Cover the wiring beside a slide's motor, so that nobody touches the board or snags its leads. Datum: the motor's axis; x toward the carriage, y rearward from the rail's middle, z up.

- Motor mount: 43 mm square, y 21 to 49. M3 threads in its +x face at (y, z) = (34, 10) and (45, 10). A key hole in its top at (x, y) = (−6, 42.5) should stay in reach.
- Motor: 42.3 square, y 49 to 89; it may stay bare behind.
- Board with its sockets: x −27 to −34, y 33 to 71, z −12 to 20.
- Socket bracket: a steel angle, z ±15. Its upright stands at y 99 to 102, x −21.5 to −51.5; its foot runs along the mount and motor, x −21.5 to −24.5, y 30 to 102, and shuts off the side behind the motor. Wires run from the upright to the board.
- Upright plate at the slide's end: x −22 to −28, out to y = 25, z −28 to 57.

Leads leave downward. It goes on from above, once the board is wired. Stay within x −60 to 27 and z −25 to 27, screw heads included: at its stop the carriage stands at x = 28, and its top plate reaches over the mount at z = 28. No load but a hand's push; 300 a year.

The things to cover form an awkward shape: a box round the mount and board, and a wing out to the socket. A mould for that is hard to justify at 300 a year, so I print it in PA12 powder, which needs no supports.

The walls are 3 mm, stiff enough for a hand's push. The underside is open, so the hood drops on from above and the leads leave below. The front wall is notched to straddle the mount; the rear wall is notched for the motor and the board.

The main box reaches x = −38, which leaves about 1 mm inside over the board's sockets. The wing goes out to −55 and back to y = 102, where the steel bracket closes its end. Its roof falls by 6 mm toward the bracket.

A 34 × 22 mm window in the top lies over the mount's key hole. Two 3.4 mm holes in the +x wall take the screws.

The model, in CadQuery:

```python
"""Hood."""

import cadquery as cq

CLEAR = {2: 2.4, 3: 3.4, 4: 4.5, 5: 5.5, 6: 6.6}  # clearance holes, by thread
MOUNT_W = 43
HOOD_X, HOOD_Y, HOOD_LOW, HOOD_T, HOOD_R = -38, (26, 69), -22, 3, 5
HOOD_WINDOW, HOOD_WINDOW_Y = (34, 22), 41
HOOD_SCREWS = [(y, 10) for y in (34, 45)]  # y and z of the mount's threads
POD_X, POD_FALL = -55, 6  # the hood's wing over the panel socket's leads
PANEL_Y = 102


def hood_pod(wall):
    """The wing beside the motor, whose rear end the socket's bracket closes; with a wall, the room inside it."""
    front, top = HOOD_Y[1] - HOOD_T, MOUNT_W / 2 + HOOD_T - wall
    return (
        cq.Workplane("YZ")
        .workplane(offset=POD_X + wall)
        .polyline([
            (front + wall, HOOD_LOW),
            (PANEL_Y, HOOD_LOW),
            (PANEL_Y, top - POD_FALL),
            (front + wall, top - POD_FALL * wall / (PANEL_Y - front)),
        ])
        .close()
        .extrude(-MOUNT_W / 2 - POD_X - wall)
        .faces("<X")
        .edges(">Z")
        .fillet(HOOD_R - wall)
    )


def arch(left, right, front, rear, top, radius):
    """A block from the hood's low edge up, with its two upper edges along y rounded."""
    return (
        cq.Workplane("XY", origin=(left, front, HOOD_LOW))
        .box(right - left, rear - front, top - HOOD_LOW, centered=False)
        .edges("|Y and >Z")
        .fillet(radius)
    )


inner = MOUNT_W / 2
hood = (
    arch(HOOD_X, inner + HOOD_T, HOOD_Y[0], HOOD_Y[1], inner + HOOD_T, HOOD_R)
    .union(hood_pod(0))
    .cut(arch(HOOD_X + HOOD_T, inner, HOOD_Y[0] + HOOD_T, HOOD_Y[1] - HOOD_T, inner, HOOD_R - HOOD_T))
    .cut(hood_pod(HOOD_T))
)

# The front wall straddles the mount; the rear wall straddles the motor and the board
for y, left in ((HOOD_Y[0], -inner - 0.3), (HOOD_Y[1] - HOOD_T, HOOD_X + HOOD_T)):
    hood = hood.cut(arch(left, inner, y, y + HOOD_T, inner, HOOD_R - HOOD_T))

window = cq.Workplane("XY", origin=(0, HOOD_WINDOW_Y, inner)).slot2D(*HOOD_WINDOW).extrude(HOOD_T)
screws = (
    cq.Workplane("YZ")
    .workplane(offset=inner)
    .pushPoints(HOOD_SCREWS)
    .circle(CLEAR[3] / 2)
    .extrude(HOOD_T)
)

result = hood.cut(window).cut(screws)
```
